- Upright that carries a touch-screen head above a robot's shelves and hides its cables.
- Datum: middle of its lower end.
- Head: sits on a plate 150 x 38 that leans back 20 degrees, its middle 722 above the datum.
- Shelves: three rims, 20 high, welded to the rear face from 215, 440 and 622 upward. Their ends meet at its middle and should be covered.
- Base: a foot plate is welded inside the lower end. The front face may stand at most 16 ahead of the datum, flush with the base.
- Six cables, up to 4 mm thick, run through it.
- Load: 100 N against the screen, 806 above the datum.
- Indoors, wiped wet. 200 a year.

A closed tube hides the cables and needs no cover. I choose flat tube of 110 x 30 mm with a 1.2 mm wall, in S235. Its depth keeps the front face 15 mm ahead of the datum, and its width covers the rims' joint and gives them a flat face to be welded to.

The free part begins at the top rim's upper edge, 642 mm up. A push of 100 N acts 164 mm above it: 16.4 N m on about 3,600 mm³, less than 5 MPa. The wall is set by welding and dents.

The lower end is sawn square, the upper one at 20 degrees, so the head's plate lies flat on it and no wedge is needed. Rounded edges of 10 mm are kind to hands and cloths.

CAD program (CadQuery, mm):

```python
"""Column."""

import cadquery as cq

TUBE_T = 1.2
COLUMN_W = 110
COLUMN_D = 30
COLUMN_R = 10
COLUMN_T = TUBE_T
COLUMN_H = 722
HEAD_TILT = 20


def rounded_bar(width, depth, radius, length):
    return cq.Workplane("XY").rect(width, depth).extrude(length).edges("|Z").fillet(radius)


def box_tube(width, depth, radius, wall, length):
    outer = rounded_bar(width, depth, radius, length)
    inner = rounded_bar(width - 2 * wall, depth - 2 * wall, radius - wall, length)
    return outer.cut(inner)


# everything above the tilted head plane
above_head = (
    cq.Workplane("XY", origin=(0, 0, COLUMN_H))
    .transformed(rotate=(-HEAD_TILT, 0, 0))
    .rect(2 * COLUMN_W, 4 * COLUMN_D)
    .extrude(2 * COLUMN_D)
)

column = box_tube(COLUMN_W, COLUMN_D, COLUMN_R, COLUMN_T, COLUMN_H + COLUMN_D).cut(above_head)

result = column
```
